Four of these hang two load beams from the crossbars of a drone's undercarriage, and each carries 245 N in hover and up to 450 N in a hard climb, outdoors. The crossbar is a 28.575 mm tube that must not be drilled here; the beam crosses under it, a channel open upward and 14.2 mm wide inside, whose floor lies 19.6 mm under the crossbar's axis and has two 4.5 mm holes, 17 mm either side of that axis, for M4 screws from below. The hanger must slide on from the crossbar's end and then stay where it is set; 400 are needed a year.

Since the tube may not be drilled, the hanger grips it. It is a slit ring, 35 mm outside and 28.675 mm inside, that slides along the crossbar with 0.1 mm of play until an M3 screw through the lug on top pinches the 1.5 mm slit.

All its outlines lie in one plane, so it is laser-cut from 7.94 mm 6061 plate and then drilled and tapped. That thickness stands inside the channel with about 3 mm free on each side.

The foot is 46 mm long, rests flat on the beam's floor and is 8 mm thick at its screws. The two M4 threads run through it, and at 225 N a screw they are lightly loaded. The load hangs straight under the tube, so the ring is pulled and not twisted.

CAD program (build123d, mm):

```python
"""Beam hanger."""

from build123d import *

CENTRED_DOWN = (Align.CENTER, Align.CENTER, Align.MAX)
CUT = Mode.SUBTRACT
BOTH = (1, -1)
DOWN = Rot(180, 0, 0)
FROM_Y = Rot(90, 0, 0)
CLEAR = {3: 3.4, 4: 4.5, 5: 5.5, 6: 6.6, 8: 9}
SLIT = 1.5
CROSSBAR_D = 28.575
PINCH_LUG = (14, 11, 16)  # long, high, wide
HANGER_T = 7.94
HANGER_D = 35
HANGER_FOOT = (46, 22, 8)
HANGER_BOLT_Y = 17
LOAD_PLATE = (358, 590)
LOAD_BEAM = (LOAD_PLATE[1], 25.4, 19.05, 2.4)
HANGER_DROPS = (HANGER_FOOT[1] - LOAD_BEAM[3], HANGER_FOOT[1])
HANGER_BOLTS = [Pos(0, s * HANGER_BOLT_Y) for s in BOTH]
HANGER_PINCH = Pos(0, -PINCH_LUG[2] / 2 + 2, HANGER_D / 2 + 4) * FROM_Y


def lift(z):
    return Pos(0, 0, z)


def hole(d, depth):
    """A hole down from each current location."""
    Cylinder(d / 2, depth, align=CENTRED_DOWN, mode=CUT)


def pinch_hole(size, width):
    """Across a slit lug: clearance up to the slit, thread beyond it."""
    hole(CLEAR[size], width / 2)
    hole(size, width)


def hanger_blank(drop):
    """A slit ring on the crossbar, with a foot for the load plate or for a beam."""
    wide, _, thick = HANGER_FOOT
    with BuildPart() as hanger:
        with BuildSketch(Plane.YZ):
            Circle(HANGER_D / 2)
            Rectangle(PINCH_LUG[2] - 4, HANGER_D / 2 + 8.5, align=(Align.CENTER, Align.MIN))
            with Locations((0, -drop)):
                Rectangle(wide, thick, align=(Align.CENTER, Align.MIN))
            Circle(CROSSBAR_D / 2 + 0.05, mode=CUT)
            Rectangle(SLIT, HANGER_D, align=(Align.CENTER, Align.MIN), mode=CUT)
        extrude(amount=HANGER_T / 2, both=True)
    return hanger.part


def hanger_threads(drop):
    return [lift(-drop) * place * DOWN for place in HANGER_BOLTS]


drop = HANGER_DROPS[0]

blank = hanger_blank(drop)
with BuildPart() as hanger:
    add(blank)
    with Locations(hanger_threads(drop)):
        hole(4, HANGER_FOOT[2])
    with Locations(HANGER_PINCH):
        pinch_hole(3, PINCH_LUG[2] - 4)

result = hanger.part
```
